- Cylinder, jaw guide and mount of an air gripper. Heights from the base; angles from the jaw line.
- Plate: 72 mm spigot, 2.5 high; M8 screws at radius 47.5, 0° and 180°; 6 mm dowel there at 90°. Or M8 from above, radius 45.5, −32° and 148°.
- Piston: 70 mm bore; rim 16 to 32, seal 20 to 24, rising 14.7; its 54 mm dish, floor at 24, stops on the body.
- Cam: 20 mm stem with 26 mm lip seal; head 52 × 16, underside at 54.
- Cap: 71.8 mm flange at 7 to 9, on a DIN 472 ring.
- Two jaws: feet 26.6 × 11.42, necks 15.92, soles at 60; 900 N each at height 135.5.
- Cover: 63 × 1, top at 80; M6 screws, radius 24.75, −45° and 135°.
- Two switch channels: 15 deep, 12.6 wide, mouth 10.4.
- Two R 1/8 fittings, 0.6 MPa.
- 3,000 a year.

The piston, stem and jaws all slide on this part, so it is 6061-T6, turned from bar, milled and hard anodised.

A diameter of 110 mm leaves 3.5 mm outside the M8 threads and 5 mm between the channel floors and the bore.

The stem needs length to stay square. A 32 mm boss hangs from the dividing wall into the piston's dish, holds the seal and leaves a 9.3 mm bearing land above it. Its end, at 38.7, is the opening stop.

The jaws' tipping load pulls on the T-slot's lips. Their roots have R1.5, and the roof is relieved by 0.15 mm at both mouths, so the jaws bear further in.

The ports sit at heights 16 and 48. From each a 3 mm drilling enters the bore beyond the seal's travel. The front screws get pockets 18 mm deep, which sink their heads below the top.

The part in CadQuery (millimetres):

```python
"""Body."""

from math import cos, radians, sin, sqrt, tan
import cadquery as cq

BODY_D, BODY_H = 110, 80
TOP_CHAMFER, CHAMFER, EDGE_BREAK = 3, 0.5, 0.2
SLOT_W, SLOT_Z = 16, 60                     # jaw slot: neck width, floor height
TEE_W, TEE_H = 27, 11.5
LIP_CHAMFER = 0.3                           # clears the root of the jaw's foot
TEE_ROOT_R = 1.5                            # at the roots of the slot's lips, against cracks
MOUTH_RELIEF = 0.15                         # a cocked jaw bears inside the slot, off the ends of its lips
POCKET_ANGLES = (-32, 148)                  # bolt pockets
POCKET_R, POCKET_W, POCKET_DEPTH = 45.5, 15.5, 18
POCKET_CHAMFER, POCKET_FILLET = 0.6, 0.5
THROUGH_HOLE = 9                            # for ISO 4762 M8 bolts
MOUNT_PCD, MOUNT_ANGLES = 95, (0, 180)
MOUNT_THREAD, MOUNT_DEPTH = 8, 16           # M8 from the base
PIN_D, PIN_DEPTH, PIN_ANGLE = 6, 6, 90      # for an ISO 8734 dowel
CHANNEL_ANGLES = (55, 125)                  # each keeps its section right down to the base
CHANNEL_MOUTH, CHANNEL_W = 10.4, 12.6
CHANNEL_FLOOR_R, CHANNEL_SHOULDER_R = 40, 47.3    # the shoulders slope in to the lips at 45 degrees
PORTS = {"open": (-69, 16), "close": (-116, 48)}
PORT_THREAD, PORT_PITCH, SPOT_D, SPOT_R = 9.73, 0.907, 20, 53.8
PORT_DEPTH, PORT_DRILL = 8.5, 8.6
AIRWAY_D, AIRWAY_END_R = 3, 33
BORE = 70                                   # leaves 5 of wall behind the switch channels
RECESS_D = 72
RING_GROOVE_D, RING_GROOVE_W = 75, 2.65     # DIN 472 groove for a 72 bore
RING_MARGIN = 4.5                           # DIN 472 edge margin n
RING_T = 2.5
LEAD_IN, LEAD_IN_LENGTH = 0.5, 1.5          # for the seals
CEILING_GAP = 2.3                           # over the piston's rim when open
CAM_ROOM_D = 26
CAM_SLOT_L, CAM_SLOT_W, CAM_SLOT_R = 60, 17.2, 6     # clears the cam's head and holds its grease
CAP_H = 7.5
CAP_FLANGE = 2
CAP_END_PLAY = 0.25                         # lets the retaining ring spring in
WELL_DEPTH = 9
RIM_Z, RIM_H = 10.5, 16                     # the broad land under the seal bears in the bore
DISH_DEPTH = 8
PILOT_DEPTH = 3                             # takes the cam's stem
GUIDE_BOSS_D = 32
STEM_D = 20
ROD_SEAL_D = 26
ROD_GROOVE_W = 3.5
ROD_LAND = 1.7
JAW_STROKE = 10
JAW_H = 25.5
RAMP_ANGLE = 35
RAMP_PLAY = 0.25
HEAD_H = 10
HEAD_GAP = 0.3
SEAT_D = 63.8
COVER_T = 1
SCREW_ANGLES, SCREW_PCD = (-45, 135), 49.5
SCREW_D, SCREW_HEAD, SCREW_HEAD_H = 6, 11, 3    # DIN 965 M6
SCREW_DEPTH = 15
THREADS = {5: (0.8, 4.2), 6: (1, 5), 8: (1.25, 6.8), 10: (1.5, 8.5)}
DRILL_POINT, RUN_OUT = 140, 2.2             # point angle; pitches drilled past a thread
BODY_R = BODY_D / 2
WEDGE_RATIO = tan(radians(RAMP_ANGLE))
LOST_MOTION = RAMP_PLAY / cos(radians(RAMP_ANGLE))
PISTON_STROKE = round((JAW_STROKE + LOST_MOTION) / WEDGE_RATIO, 1)
CAP_Z = RING_MARGIN + RING_T
SHOULDER_Z = CAP_Z + CAP_FLANGE + CAP_END_PLAY
PISTON_Z, PISTON_H = CAP_Z + CAP_H - WELL_DEPTH, RIM_Z + RIM_H
DISH_Z = PISTON_H - DISH_DEPTH
GUIDE_BOSS_Z = PISTON_Z + DISH_Z + PISTON_STROKE
CEILING_Z = PISTON_Z + PISTON_H + PISTON_STROKE + CEILING_GAP
ROD_GROOVE_Z = GUIDE_BOSS_Z + ROD_LAND
PILOT_Z = DISH_Z - PILOT_DEPTH
SEAT_Z = BODY_H - COVER_T
CAM_Z = PISTON_Z + PILOT_Z
CAM_H = SEAT_Z - HEAD_GAP - PISTON_STROKE - CAM_Z
STEM_L = CAM_H - HEAD_H
CAM_ROOM_Z = CAM_Z + STEM_L - HEAD_GAP
POCKET_Z = BODY_H - POCKET_DEPTH
SCREW_RIM = SCREW_HEAD_H - (SCREW_HEAD - SCREW_D) / 2
DIMPLE_D = SCREW_HEAD + 2 * SCREW_RIM
SINK_D = DIMPLE_D + 2 * COVER_T * (sqrt(2) - 1)


def polar(r, angle, z=0):
    return (r * cos(radians(angle)), r * sin(radians(angle)), z)


def drill_depth(depth, pitch):
    """Depth of a tap drill's full diameter under a thread."""
    return depth + RUN_OUT * pitch


def point_length(d):
    return d / 2 / tan(radians(DRILL_POINT / 2))


def groove(outer_d, root_d, z, width):
    """Profile points of a groove, going up."""
    return [(outer_d / 2, z), (root_d / 2, z), (root_d / 2, z + width), (outer_d / 2, z + width)]


def turned(profile):
    """A solid of revolution about Z from (r, z) points."""
    return cq.Workplane("XZ").polyline(profile).close().revolve(360, (0, 0, 0), (0, 1, 0))


def drilled_hole(d, depth):
    """A blind hole down from z = 0, with the drill's point."""
    return turned([(0, 0), (0, -depth - point_length(d)), (d / 2, -depth), (d / 2, 0)])


def tapped_hole(d, depth, pitch, drill):
    """A blind tapped hole down from z = 0, with its chamfer and tap drill."""
    floor = -drill_depth(depth, pitch)
    return turned([(0, 0), (0, floor - point_length(drill)), (drill / 2, floor), (drill / 2, -depth),
                   (d / 2, -depth), (d / 2, -EDGE_BREAK), (d / 2 + EDGE_BREAK, 0)])


def switch_channel():
    """The room of a switch channel that opens toward +X."""
    side = [(CHANNEL_FLOOR_R, CHANNEL_W / 2), (CHANNEL_SHOULDER_R, CHANNEL_W / 2),
            (CHANNEL_SHOULDER_R + (CHANNEL_W - CHANNEL_MOUTH) / 2, CHANNEL_MOUTH / 2), (BODY_D, CHANNEL_MOUTH / 2)]
    return cq.Workplane("XY").polyline([(x, -y) for x, y in side] + side[::-1]).close().extrude(BODY_H)


def pocket_flare_x():
    """Where a bolt pocket's wall turns into the chamfer of its upright edge."""
    return sqrt(BODY_R ** 2 - (POCKET_W / 2 + POCKET_CHAMFER) ** 2) - POCKET_CHAMFER


def pocket_slope():
    """Under the body's top chamfer: where the chamfers of a bolt pocket's sloped edges begin."""
    return cq.Plane(origin=(pocket_flare_x(), 0, BODY_H - TOP_CHAMFER - POCKET_CHAMFER / 2),
                    xDir=(0, 1, 0), normal=(1, 0, 1))


def bolt_pocket():
    """The room of a bolt pocket that opens toward +X, with all its edges broken."""
    half, flare, reach = POCKET_W / 2, pocket_flare_x(), TOP_CHAMFER
    pocket = (
        cq.Workplane("XY", origin=(0, 0, POCKET_Z))
        .moveTo(POCKET_R, -half)
        .lineTo(flare, -half)
        .lineTo(flare + reach, -half - reach)
        .lineTo(flare + reach, half + reach)
        .lineTo(flare, half)
        .lineTo(POCKET_R, half)
        .threePointArc((POCKET_R - half, 0), (POCKET_R, -half))
        .close()
        .extrude(POCKET_DEPTH)
        .faces("<Z").edges().fillet(POCKET_FILLET)
    )
    # top edge
    top = (
        cq.Workplane("XY", origin=(BODY_R, 0, BODY_H - POCKET_CHAMFER))
        .slot2D(2 * (BODY_R - POCKET_R) + POCKET_W, POCKET_W)
        .extrude(2 * POCKET_CHAMFER, taper=-45)
    )
    # edges that run down the body's top chamfer
    slope = cq.Workplane(pocket_slope()).rect(POCKET_W, 4 * TOP_CHAMFER).extrude(reach, taper=-45)
    return pocket.union(top).union(slope)


def mouth_relief():
    """The room that raises the roof of the T-slot at a mouth, with the slot's own root radius; z = 0 is the roof."""
    return (
        cq.Workplane("XY", origin=(0, 0, MOUTH_RELIEF))
        .circle(TEE_W / 2)
        .extrude(-TEE_H / 2)
        .faces(">Z").edges().fillet(TEE_ROOT_R)
    )


def jaw_slot():
    """The T-slot for the jaws, along X."""
    roof, half = SLOT_Z + TEE_H, SLOT_W / 2
    tee = (
        cq.Workplane("XY", origin=(0, 0, SLOT_Z))
        .box(2 * BODY_D, TEE_W, TEE_H, centered=(True, True, False))
        .edges("|X and >Z").fillet(TEE_ROOT_R)
    )
    neck = (
        cq.Workplane("YZ")
        .polyline([(-half - LIP_CHAMFER, roof), (half + LIP_CHAMFER, roof), (half, roof + LIP_CHAMFER),
                   (half, SLOT_Z + JAW_H), (-half, SLOT_Z + JAW_H), (-half, roof + LIP_CHAMFER)])
        .close()
        .extrude(BODY_D, both=True)
    )
    return tee.union(neck)


def cylinder_profile():
    """The body's inside from the base up to the ceiling of the bore, and down the guide boss."""
    boss = GUIDE_BOSS_D / 2
    return [(RECESS_D / 2 + CHAMFER, 0), (RECESS_D / 2, CHAMFER),
            *groove(RECESS_D, RING_GROOVE_D, RING_MARGIN, RING_GROOVE_W),
            (RECESS_D / 2, SHOULDER_Z), (BORE / 2 + LEAD_IN, SHOULDER_Z),
            (BORE / 2, SHOULDER_Z + LEAD_IN_LENGTH), (BORE / 2, CEILING_Z), (boss, CEILING_Z), (boss, GUIDE_BOSS_Z)]


channel, pocket, relief = switch_channel(), bolt_pocket(), mouth_relief()
port = tapped_hole(PORT_THREAD, PORT_DEPTH, PORT_PITCH, PORT_DRILL)
airway = drilled_hole(AIRWAY_D, SPOT_R - AIRWAY_END_R)
screw_hole = tapped_hole(SCREW_D, SCREW_DEPTH, *THREADS[SCREW_D])
screw_sink = turned([(0, 0), (0, -SINK_D / 2), (SINK_D / 2, 0)])
mount_hole = tapped_hole(MOUNT_THREAD, MOUNT_DEPTH, *THREADS[MOUNT_THREAD]).rotate((0, 0, 0), (1, 0, 0), 180)
pin_hole = drilled_hole(PIN_D, PIN_DEPTH + CHAMFER).rotate((0, 0, 0), (1, 0, 0), 180)
pin_chamfer = turned([(0, 0), (PIN_D / 2 + CHAMFER, 0), (PIN_D / 2, CHAMFER), (0, CHAMFER)])
through_hole = turned([(0, 0), (THROUGH_HOLE / 2 + CHAMFER, 0), (THROUGH_HOLE / 2, CHAMFER),
                       (THROUGH_HOLE / 2, POCKET_Z - CHAMFER), (THROUGH_HOLE / 2 + CHAMFER, POCKET_Z),
                       (0, POCKET_Z)])

# turned shape: recess, cylinder, stem guide with its seal groove, cam room, cover seat
body = turned([
    *cylinder_profile(),
    (STEM_D / 2 + CHAMFER, GUIDE_BOSS_Z), (STEM_D / 2, GUIDE_BOSS_Z + CHAMFER),
    *groove(STEM_D, ROD_SEAL_D, ROD_GROOVE_Z, ROD_GROOVE_W),
    (STEM_D / 2, CAM_ROOM_Z - CHAMFER), (STEM_D / 2 + CHAMFER, CAM_ROOM_Z),
    (CAM_ROOM_D / 2, CAM_ROOM_Z), (CAM_ROOM_D / 2, SEAT_Z), (SEAT_D / 2, SEAT_Z),
    (SEAT_D / 2, BODY_H - EDGE_BREAK), (SEAT_D / 2 + EDGE_BREAK, BODY_H),
    (BODY_R - TOP_CHAMFER, BODY_H), (BODY_R, BODY_H - TOP_CHAMFER),
    (BODY_R, CHAMFER), (BODY_R - CHAMFER, 0),
])

# T-slot for the jaws
body = body.cut(jaw_slot())
for x in (BODY_R, -BODY_R):
    body = body.cut(relief.translate((x, 0, SLOT_Z + TEE_H)))

# slot for the cam's head, with a lead-in
cam_slot = cq.Sketch().rect(CAM_SLOT_L, CAM_SLOT_W).vertices().fillet(CAM_SLOT_R).reset()
body = body.cut(
    cq.Workplane("XY", origin=(0, 0, CAM_ROOM_Z)).placeSketch(cam_slot).extrude(SEAT_Z - CAM_ROOM_Z)
)
body = body.cut(
    cq.Workplane("XY", origin=(0, 0, SEAT_Z - CHAMFER)).placeSketch(cam_slot).extrude(2 * CHAMFER, taper=-45)
)

# switch channels
for a in CHANNEL_ANGLES:
    body = body.cut(channel.rotate((0, 0, 0), (0, 0, 1), a))

# bolt pockets, through holes and mounting threads
for a in POCKET_ANGLES:
    body = body.cut(pocket.rotate((0, 0, 0), (0, 0, 1), a))
    body = body.cut(through_hole.translate(polar(POCKET_R, a)))
for a in MOUNT_ANGLES:
    body = body.cut(mount_hole.translate(polar(MOUNT_PCD / 2, a)))

# dowel hole in the base
for tool in (pin_hole, pin_chamfer):
    body = body.cut(tool.translate(polar(MOUNT_PCD / 2, PIN_ANGLE)))

# cover screws, with countersinks for the cover's dimples
for a in SCREW_ANGLES:
    for tool in (screw_hole, screw_sink):
        body = body.cut(tool.translate(polar(SCREW_PCD / 2, a, SEAT_Z)))

# spot-faced ports, each with a drilling into the bore beyond the piston seal's travel
for a, z in PORTS.values():
    spot = cq.Plane(origin=polar(SPOT_R, a, z), xDir=(0, 0, 1), normal=polar(1, a))
    body = body.cut(cq.Workplane(spot).circle(SPOT_D / 2).extrude(SPOT_D))
    for tool in (port, airway):
        body = body.cut(cq.Workplane(obj=tool.val().moved(cq.Location(spot))))

result = body
```
